A gasket is wanted between the crankcase and cylinder of a 34 cc two-stroke, one per engine and 60 a year.

Datum: the cylinder's axis, with y toward the intake. The cylinder's face is 53 mm in x and 58 mm in y, with 5 mm corners. The crankcase's face reaches past it all round and is made up of two halves that meet at x = 0. Four M5 bolts pass at x = ±20, y = ±23, through 5.5 mm holes in the cylinder into threads in the crankcase. The cylinder's bore is 38 mm and the crankcase opening 39.5 mm. Gas also passes through an opening with corners at (0, 10), (±24.7, -21.6), (±24.7, 8.0) and (0, 16), rounded to 3.2 mm. The gasket must not reach into either way.

It seals crankcase pressure, petrol and oil on a hot engine. Its thickness also sets the piston's clearance to the head, only 0.8 mm. So it may be no thicker than 0.6 mm and mustn't creep thinner in service.

Fibre gaskets settle under bolts, and here every tenth lost comes off a 0.8 mm piston clearance. Soft copper sheet of 0.5 mm keeps its thickness, and neither fuel nor heat harms it. But four bolts at about 5 kN each press its roughly 1360 mm² with only about 15 MPa, and soft copper yields from about 35 MPa up, so it won't bed into the faces by itself. It goes in with a thin coat of fuel-proof sealant on both sides, which also closes the end of the crankcase's split under the gasket; the split itself gets its own liquid gasket.

The outline follows the cylinder's 53 × 58 mm face. The centre hole is 40.5 mm, so its edge stays 0.5 mm back from the crankcase opening even before any shift. The gas passages are cut 0.5 mm larger all round than their own outline and join the centre hole. Gasket and cylinder each have 0.25 mm of play on the bolts, so at the plain outline an edge could stand 0.25 mm into the crankcase's passages and 0.5 mm into the cylinder's. With the added 0.5 mm it reaches into neither. Beside the passages that narrows the rim from 1.8 to 1.3 mm, of which 0.8 mm still bears on the cylinder at the worst shift, so both faces must be flat there.

The bolt holes are 5.5 mm, and the bolts locate the gasket. Laser cutting needs no die for 60 a year.

CAD program (CadQuery, mm):

```python
"""Base gasket."""

import math
import cadquery as cq

CLEAR = {2: 2.4, 3: 3.4, 4: 4.5, 5: 5.5, 6: 6.6}
BORE = 38
GASKET_T = 0.5
PASSAGE_ROOM = 0.5  # all round the gas passages, since gasket and cylinder each have 0.25 of play on the bolts
HEAD_BOLTS = [(x, y) for x in (-20, 20) for y in (-23, 23)]
TRANSFER_OUT, TRANSFER_AIMS = 24.7, ((10, 52), (16, 18))  # loop scavenging: each side wall of a transfer passage points at this y on the intake side, at this angle
BARREL_SIZE = (53, 58)


def transfer_outline(intake=1, room=0):
    """Both transfer passages, seen along the cylinder; intake: the side of y that they aim at; room: added all round."""
    (near, steep), (far, flat) = TRANSFER_AIMS
    near, far = near - room / math.cos(math.radians(steep)), far + room / math.cos(math.radians(flat))
    out = TRANSFER_OUT + room
    half = [(out, intake * (y - out * math.tan(math.radians(angle)))) for y, angle in ((near, steep), (far, flat))]
    return [(0, intake * near), *half, (0, intake * far), *((-x, y) for x, y in half[::-1])]


passages = (
    cq.Workplane("XY")
    .polyline(transfer_outline(room=PASSAGE_ROOM))
    .close()
    .extrude(GASKET_T)
    .edges("|Z")
    .edges("<X or >X")
    .fillet(3.2 + PASSAGE_ROOM)
)

result = (
    cq.Workplane("XY")
    .box(*BARREL_SIZE, GASKET_T, centered=(True, True, False))
    .edges("|Z")
    .fillet(5)
    .cut(passages)
    .faces(">Z")
    .workplane(origin=(0, 0, 0))
    .hole(BORE + 2.5)
    .pushPoints(HEAD_BOLTS)
    .hole(CLEAR[5])
)
```
